Operators hit a press's start buttons hard, and the buttons sit in a thin sheet wall. We want the push to go into the steel table above instead.

Measure from the corner where the wall's inner face meets the table's underside. The button's axis is 32.5 mm down. Its 22 mm barrel passes through the wall, 1.52 mm thick, and a ring nut 28 mm across and 5 mm thick tightens from inside. Button and nut can clamp 6 mm in all. The table has two blind M4 threads, 5.7 mm deep, 13.5 mm in from the wall and 20 mm to each side of the button's axis. Their screws are driven from below, past the nut.

Take 100 N inwards on the button. It is dry inside the box. Two per press make 600 a year.

The ring nut can hold this part against the wall, so it needs no fastening of its own there. The button clamps 6 mm and the wall takes 1.52 mm, which leaves 4.48 mm. I use 3.42 mm S235, laser cut, bent once and zinc plated.

The hanging leg is 36 mm wide and ends in an 18 mm radius around a 22.5 mm hole. 100 N on the button makes about 46 MPa at the bend.

The flange under the table is 20 mm long. It widens to 52 mm just past the bend, to reach the two screws. Their heads then clear the ring nut by 2.5 mm on each side.

The screw holes are 5 mm for M4, so the stay can settle flat against both wall and table before it is tightened. They lie close to the bend, which would distort them, so I drill them after bending.

CAD program (FreeCAD, mm):

```python
"""Button stay. Angle behind the sheet wall, under the button's ring nut, that takes the hand's push into the table.

The origin is its outer corner, where wall and table meet. It is drawn upside down: +Z points down from the table, +X inwards from the wall.
"""

import math
import FreeCAD as App
import Part
from FreeCAD import Vector

PX = Vector(1, 0, 0)
PY = Vector(0, 1, 0)
SIDES = (-1, 1)
EDGE = 0.5  # from the end of the bend to the ears
PLATE_T = 9.53
BRACKET_T, BRACKET_R = 3.42, 3.5
TABLE_TOP = 75
TABLE_Z = TABLE_TOP - PLATE_T
PANEL_Z = 33
DEVICE_HOLE = 22.5
STAY_W, STAY_EARS_W, STAY_FLANGE_L, STAY_SPAN, STAY_HOLE_AT, STAY_HOLE_D = 36, 52, 20, 40, 13.5, 5


def folded(drop, length, width, thickness, radius):
    """Angle of folded sheet, with its outer corner along the Y axis."""
    bend = thickness + radius

    def point(x, z):
        return Vector(x, -width / 2, z)

    def arc(start, r, end):
        m = bend - r * math.sqrt(0.5)
        return Part.Arc(start, point(m, m), end).toShape()

    outer_top, outer_up, outer_low, outer_end = point(0, drop), point(0, bend), point(bend, 0), point(length, 0)
    inner_end, inner_low = point(length, thickness), point(bend, thickness)
    inner_up, inner_top = point(thickness, bend), point(thickness, drop)
    section = Part.Wire([
        Part.makeLine(outer_top, outer_up),
        arc(outer_up, bend, outer_low),
        Part.makeLine(outer_low, outer_end),
        Part.makeLine(outer_end, inner_end),
        Part.makeLine(inner_end, inner_low),
        arc(inner_low, radius, inner_up),
        Part.makeLine(inner_up, inner_top),
        Part.makeLine(inner_top, outer_top),
    ])
    return Part.Face(section).extrude(PY * width)


drop, bend = TABLE_Z - PANEL_Z, BRACKET_T + BRACKET_R
stay = folded(drop, STAY_FLANGE_L, STAY_W, BRACKET_T, BRACKET_R)

ears = Part.makeBox(STAY_FLANGE_L - bend - EDGE, STAY_EARS_W, BRACKET_T, Vector(bend + EDGE, -STAY_EARS_W / 2, 0))
ears = ears.makeFillet(6, [e for e in ears.Edges if e.BoundBox.ZLength > BRACKET_T / 2])

# Round top of the upright, about the button's hole
left, right = Vector(0, -STAY_W / 2, drop), Vector(0, STAY_W / 2, drop)
top = Part.Wire([
    Part.Arc(left, Vector(0, 0, drop + STAY_W / 2), right).toShape(),
    Part.makeLine(right, left),
])
top = Part.Face(top).extrude(PX * BRACKET_T)

stay = stay.multiFuse([ears, top]).removeSplitter()

holes = [Part.makeCylinder(DEVICE_HOLE / 2, BRACKET_T + 2, Vector(-1, 0, drop), PX)]
for s in SIDES:
    holes.append(Part.makeCylinder(STAY_HOLE_D / 2, BRACKET_T + 2, Vector(STAY_HOLE_AT, s * STAY_SPAN / 2, -1)))
stay = stay.cut(holes)

result = stay
Part.show(result)
```
